- Guides and seals a hardened 29.93 mm rod where it leaves an air cylinder.
- Datum: the housing's boss face, on the cylinder side. From it the aluminium housing has a 43.5 mm recess, 2.2 deep, then a 38 H7 hole that ends at depth 14.5.
- The piston lands on the boss face and a steel wedge lands on the far face. Neither may touch this part.
- The rod's root has a 1.5 mm fillet, which reaches into the hole when the wedge has landed.
- Seal to house: O-ring 30 x 2.5.
- Side load: 10 kN, now and then. The rod slides 35 mm, greased.
- The seat must hold 8 bar of air and stay tight from 20 to 90 °C.
- 300 a year.

Phosphor bronze suits a greased steel rod under a heavy, occasional side load. The bush is turned from bar, with seat, bore and seal groove in one chucking so that they run true.

The outside is 38.05 js6, which gives 0.017 to 0.058 mm of interference. Warming by 70 degrees costs about 0.015 mm, since aluminium grows more than bronze, so by size even the loosest pair is still about 0.002 mm tight at 90 °C. Pressing flattens the turning marks by more than that, so the fit alone can't be trusted to hold 8 bar when warm. The seat therefore also gets an anaerobic sealant, rated for 90 °C or more, before the bush is pressed in.

A flange of 43 x 2 mm sets the depth. With 14 mm of overall length the ends stay 0.2 mm below the boss and 0.3 mm short of the wedge's face.

The O-ring groove, 34.2 mm across and 3.3 wide, squeezes the cord by about 15%. It lies 2 mm from the cylinder end, which keeps 7.7 mm of unbroken bore on the loaded side. With both lands bearing, 10 kN makes about 35 MPa. A 1 mm chamfer at the mouth clears the rod's fillet.

CAD program (build123d, mm):

```python
"""Rod bush. The origin is on the end toward the wedge."""

from math import radians, tan
from build123d import *

DRILL_POINT = 140
LEAD_IN = 0.5
STROKE, SLIDE_ANGLE = 35, 45  # these two give the rod's travel
TRAVEL = round(STROKE / tan(radians(SLIDE_ANGLE)), 2)
WEDGE_LEAD_IN = 1
ROD_D = 30
BUSH_D, BUSH_L, BUSH_PRESS, BUSH_FLANGE_D, BUSH_FLANGE_T = 38, 14, 0.05, 43, 2
BUSH_SEAT_DEPTH = 2.2
ROD_GROOVE_D = 34.2
ROD_GROOVE_W = 3.3
ROD_SEAL_LAND = 2
DISH_Z = 102
BOSS_Z = DISH_Z - TRAVEL  # the boss face, where the piston lands
BUSH_Z = BOSS_Z - BUSH_SEAT_DEPTH + BUSH_FLANGE_T - BUSH_L
ROD_SEAL_Z = BUSH_Z + BUSH_L - ROD_SEAL_LAND - ROD_GROOVE_W / 2
UP = (Align.CENTER, Align.CENTER, Align.MIN)
DOWN = (Align.CENTER, Align.CENTER, Align.MAX)


def point_length(d):
    return d / 2 / tan(radians(DRILL_POINT / 2))


class Drilling(BasePartObject):
    """A round hole down from the face, through corners (diameter, depth); pointed, it ends in the drill's cone."""

    def __init__(self, *corners, pointed=False):
        d, depth = corners[-1]
        with BuildPart() as hole:
            with BuildSketch(Plane.XZ):
                Polygon((0, 0), *[(w / 2, -z) for w, z in corners], (0, -depth - pointed * point_length(d)), align=None)
            revolve(axis=Axis.Z)
        super().__init__(hole.part, mode=Mode.SUBTRACT)


def mouth(d, lead):
    return [(d + 2 * lead, 0), (d, lead)] if lead else [(d, 0)]


def plain_hole(d, depth, lead=0, pointed=False):
    Drilling(*mouth(d, lead), (d, depth), pointed=pointed)


def under(x, y, z):
    return Plane((x, y, z), x_dir=(1, 0, 0), z_dir=(0, 0, -1))


def round_edges(part, z):
    """The edges that lie at height z."""
    return part.edges().filter_by(Plane.XY).filter_by_position(Axis.Z, z - 0.01, z + 0.01)


with BuildPart() as bush:
    Cylinder((BUSH_D + BUSH_PRESS) / 2, BUSH_L, align=UP)
    chamfer(round_edges(bush, 0), LEAD_IN)
    with Locations((0, 0, BUSH_L)):
        Cylinder(BUSH_FLANGE_D / 2, BUSH_FLANGE_T, align=DOWN)
    with Locations(under(0, 0, 0)):
        plain_hole(ROD_D, BUSH_L, WEDGE_LEAD_IN)
    with Locations((0, 0, ROD_SEAL_Z - BUSH_Z)):
        Cylinder(ROD_GROOVE_D / 2, ROD_GROOVE_W, mode=Mode.SUBTRACT)

result = bush.part
```
